A small stepper motor drives three planet gears through this part, with up to 0.25 N·m at about 750 rpm, in grease, stopping hard whenever the gripper it belongs to closes on something stiff. The planets have module 0.3, 72 teeth, a 20° pressure angle and hardened flanks, and sit 13.5 mm from the motor's axis. The shaft's end is 3 mm across and 5 mm long, with a flat 1.2 mm from its axis, and begins at a 5 mm shoulder; from that shoulder the planets' teeth lie at 1 to 5 mm and another shaft turns at 5.6 mm. The motor is lowered into planets already in place; 500 a year.

The centre distance fixes the size: 27 mm less the planet's 21.6 mm leaves a pitch circle of 5.4 mm, or 18 teeth. That is just enough to hob without undercut.

Little steel is left round the shaft. The roots lie at 4.65 mm and the bore is 3.04 mm, so the rim is 0.8 mm thick. I therefore use 42CrMo4, turned from bar, broached to a D bore, hobbed on that bore and then hardened. A press fit would stretch so thin a rim, so the bore has 0.04 mm for retaining compound, and the flat shares the torque.

The gear is 5 mm wide. It stands on the shaft's shoulder, covers the planets' teeth and stays 0.6 mm clear of the shaft above. The upper ends of the teeth have a 0.5 mm lead-in, because they must find three planets at once without being seen.

CAD program (build123d, mm):

```python
"""Sun gear. Hardened; its D bore takes the flat of the motor's shaft"""

import math
from build123d import *

LEAD_IN = 0.3
GLUE_PLAY = 0.04
TOOTH_LEAD_IN = 0.5  # on the ends of teeth that slide into mesh
PRESSURE_ANGLE, BACKLASH = 20, 0.03
MODULE = 0.3
SUN_TEETH = 18
SUN_W = 5
STUB_D, STUB_FLAT = 3, 1.2  # the shaft's front end, under the sun
UNDER = (Align.CENTER, Align.CENTER, Align.MAX)
FLIP = Rot(180, 0, 0)


def sunk(d, mouth):
    """A 90 degree countersink on a hole of diameter d."""
    Cone(d / 2, mouth / 2, (mouth - d) / 2, align=UNDER, mode=Mode.SUBTRACT)


def tooth_lead_in(tip_r, z, way):
    """Chamfers the ends of a gear's teeth at height z; way: 1 on its upper face, -1 on its lower."""
    size = TOOTH_LEAD_IN
    with BuildSketch(Plane.XZ) as corner:
        Polygon((tip_r - size, z), (tip_r + size, z), (tip_r + size, z - 2 * way * size), align=None)
    revolve(corner.sketch, Axis.Z, mode=Mode.SUBTRACT)


def polar(r, angle):
    return r * math.cos(angle), r * math.sin(angle)


def flank(module, teeth, internal=False):
    """Radius and half angle of an involute tooth from root to tip; of the gap, on an internal gear."""
    pitch, angle = module * teeth / 2, math.radians(PRESSURE_ANGLE)
    root, tip = (pitch - module, pitch + 1.25 * module) if internal else (pitch - 1.25 * module, pitch + module)
    base, thickness = pitch * math.cos(angle), math.pi * module / 2 + (BACKLASH if internal else -BACKLASH)
    start = max(root, base)

    def half(r):
        roll = math.acos(min(base / r, 1))
        return thickness / (2 * pitch) + math.tan(angle) - angle - math.tan(roll) + roll

    return [(r, half(r)) for r in [root] * (root < base) + [start + (tip - start) * k / 4 for k in range(5)]]


def gear_sketch(module, teeth, internal=False):
    """A spur gear with a tooth on +X."""
    side, step = flank(module, teeth, internal), 2 * math.pi / teeth
    (root, root_half), (tip, tip_half) = side[0], side[-1]
    with BuildLine() as tooth:
        for way in (-1, 1):
            points = [polar(r, way * half) for r, half in side]
            Spline(points[-5:])
            if len(points) > 5:
                Line(points[:2])
        ThreePointArc(polar(tip, -tip_half), polar(tip, 0), polar(tip, tip_half))
        ThreePointArc(polar(root, root_half), polar(root, step / 2), polar(root, step - root_half))
    with BuildSketch() as gear:
        make_face([edge.rotate(Axis.Z, 360 * k / teeth) for k in range(teeth) for edge in tooth.edges()])
    return gear.sketch


teeth = gear_sketch(MODULE, SUN_TEETH)
with BuildPart() as sun:
    extrude(teeth, amount=SUN_W)
    tooth_lead_in(MODULE * (SUN_TEETH + 2) / 2, SUN_W, 1)
    with BuildSketch():
        Circle((STUB_D + GLUE_PLAY) / 2)
        with Locations((STUB_FLAT + GLUE_PLAY / 2, 0)):
            Rectangle(STUB_D, STUB_D, align=(Align.MIN, Align.CENTER), mode=Mode.SUBTRACT)
    extrude(amount=SUN_W, mode=Mode.SUBTRACT)
    with Locations(FLIP):
        sunk(2 * STUB_FLAT, STUB_D + 2 * LEAD_IN)

result = sun.part
```
